Design the middle body of a servo motor, 20,000 a year. It grips the stator, sheds some 70 W and carries the earth contact. Datum: axis and front end face, z rearward, y up, mm.

- End plates meet it at z 0 and 84.5, with spigots 53.97 (front) and 54.97 (rear), each 3.3 long, with an O-ring of 1 mm cord that seals in the bore.
- Stator pack: 55.08 +0.06/-0.02 across, from z 17 to 71. It must hold 3.82 N m at 110 °C.
- Four M3 tie screws pass at radius 31.5, from 58° every 90°.
- M5 heads, 8.5 across, pass outside it on a 70 circle at 45°.
- On top: a cable cover 36 x 30 centred at z 69.5, with M2.5 screws reaching 2.7 in at x ±13, z 66; a wire opening 14 x 6 at z 78.5; an M3 earth screw at x -11, z 78.5.

Stay within a 60 square. The joints must keep coolant out.

One section serves the whole length, so it is an extrusion in 6063-T6, which also conducts heat well. It is sawn, bored and anodised. Bores, end faces and the cover's seat stay bare, so that earth reaches both end plates.

The front bore is 54; the step at z 17 stops the pack. The pack's seat, from there to z 71, is bored 54.98 JS6, and the rest 55 JS6 for the rear spigot. The fit is 0.12 tight in the mean, and warming by 90 K takes 55 x 11e-6 x 90 = 0.054 of it. With 55 JS6 all through, the smallest fit, 55.06 in a bore of 55.01, is only 0.050: at 110 °C that pack is loose and can't hold the 3.82 N m. In the tighter seat it is 55.06 - 54.99 = 0.070, which leaves 0.016 when hot. On a wall of 2.5 that presses with 69,000 x 2.5 x 0.016 / (55 x 27.5) = 1.8 N/mm², or half of it if the pack gives as much as the wall; at a friction of 0.1 the torque needs 3820 / (0.1 x 27.5 x π x 55 x 54) = 0.15. That smallest fit still needs a hot test.

The largest fit, 55.14 in a seat of 54.97, is 0.17. It can stretch the wall to its yield point of 170 N/mm², but the wall then still keeps 170 / 69,000 x 55 = 0.136 of the fit, well over what warming takes.

Walls are 2.5 at the flats, and 2.2 under the cover's seat. The corners are cut back to 20.3 from the middle, which clears the M5 heads by 0.2 and leaves eight lobes; the tie holes of 3.4 run in four of them.

The top is milled 0.3 deep from z 54 to the end, as a flat seat for the cover. The cover's threads are blind, 3.4 deep, so water can't follow the screws inside. Fine grooves run along the sides.

The model, in CadQuery:

```python
"""Housing."""

from math import cos, radians, sin
import cadquery as cq

FRAME = 60
FLANGE_T = 7
HALF = FRAME / 2
TIE_R = 31.5
TIE_ANGLE = 58
M3_CLEAR = 3.4
LEAD_IN = 0.4
HOUSING_L = 84.5
LOBE, LOBE_R, RELIEF_R = 20.3, 2.3, 4.4  # the corner reliefs clear an M5 socket head
GROOVES, GROOVE_FROM, GROOVE_PITCH, GROOVE_W, GROOVE_DEEP = 12, 10, 0.7, 0.44, 0.2
FRONT_BORE, STATOR_BORE = 54, 55
PACK_BORE = 54.98  # JS6; the pack's seat, tighter than the bore behind it, so that the smallest pack holds when hot
SEAT_FROM_AT, SEAT_DEEP, SEAT_THREAD = 61, 0.3, 3.4  # flat seat under the power cover and its blind threads
WIRE_SLOT_AT = 85.5
WIRE_SLOT = (14, 6)
EARTH_X = 11
EARTH_AT = WIRE_SLOT_AT
STACK_AT, STACK = 24, 54
POWER_COVER_AT = 76.5
POWER_SCREWS = [(-13, -3.5), (13, -3.5)]


def polar(r, angle):
    return r * cos(radians(angle)), r * sin(radians(angle))


def quarters(r, angle):
    return [polar(r, angle + 90 * k) for k in range(4)]


def lobed():
    """The frame's square with its four corners relieved."""
    return (
        cq.Workplane("XY")
        .rect(FRAME, 2 * LOBE)
        .extrude(HOUSING_L)
        .union(cq.Workplane("XY").rect(2 * LOBE, FRAME).extrude(HOUSING_L))
        .edges("|Z and (not (>X or <X or >Y or <Y))")
        .fillet(RELIEF_R)
        .edges("|Z and (>X or <X or >Y or <Y)")
        .fillet(LOBE_R)
    )


def side_grooves():
    """The grooves of the +x side."""
    grooves = cq.Workplane("XY")
    for side in (-1, 1):
        for k in range(GROOVES):
            y = side * (GROOVE_FROM + k * GROOVE_PITCH)
            grooves = grooves.polyline(
                [(HALF - GROOVE_DEEP, y), (HALF + GROOVE_DEEP, y - GROOVE_W), (HALF + GROOVE_DEEP, y + GROOVE_W)]
            ).close()
    return grooves.extrude(HOUSING_L)


def housing_profile():
    """The extruded section, without its bore."""
    profile = lobed()
    grooves = side_grooves()
    for k in range(4):
        profile = profile.cut(grooves.rotate((0, 0, 0), (0, 0, 1), 90 * k))
    ties = cq.Workplane("XY").pushPoints(quarters(TIE_R, TIE_ANGLE)).circle(M3_CLEAR / 2).extrude(HOUSING_L)
    return profile.cut(ties)


front, pack, rear = FRONT_BORE / 2, PACK_BORE / 2, STATOR_BORE / 2
shoulder, pack_end = STACK_AT - FLANGE_T, STACK_AT + STACK - FLANGE_T
seat = cq.Plane(origin=(0, HALF - SEAT_DEEP, -FLANGE_T), xDir=(-1, 0, 0), normal=(0, 1, 0))  # its x runs to -x; its y, like every name in _AT, counts from the motor's mounting face, 7 ahead of z 0

bore = (
    cq.Workplane("XZ")
    .polyline([(0, 0), (front + LEAD_IN, 0), (front, LEAD_IN), (front, shoulder), (pack, shoulder), (pack, pack_end), (rear, pack_end), (rear, HOUSING_L - LEAD_IN),
               (rear + LEAD_IN, HOUSING_L), (0, HOUSING_L)])
    .close()
    .revolve(360, (0, 0), (0, 1))
)
cover_seat = (
    cq.Workplane(seat)
    .moveTo(0, SEAT_FROM_AT)
    .rect(FRAME, HOUSING_L, centered=(True, False))
    .extrude(1)
)
wire_slot = cq.Workplane(seat).moveTo(0, WIRE_SLOT_AT).slot2D(*WIRE_SLOT).extrude(-HALF / 3)
earth = cq.Workplane(seat).moveTo(EARTH_X, EARTH_AT).circle(3 / 2).extrude(-HALF / 3)  # M3, earth screw
power_screws = (
    cq.Workplane(seat)
    .pushPoints([(x, POWER_COVER_AT + y) for x, y in POWER_SCREWS])
    .circle(2.5 / 2)  # M2.5, blind, so that no water follows the cover's screws
    .extrude(-SEAT_THREAD)
)

housing = housing_profile().cut(bore).cut(cover_seat).cut(wire_slot).cut(earth).cut(power_screws)

result = housing
```
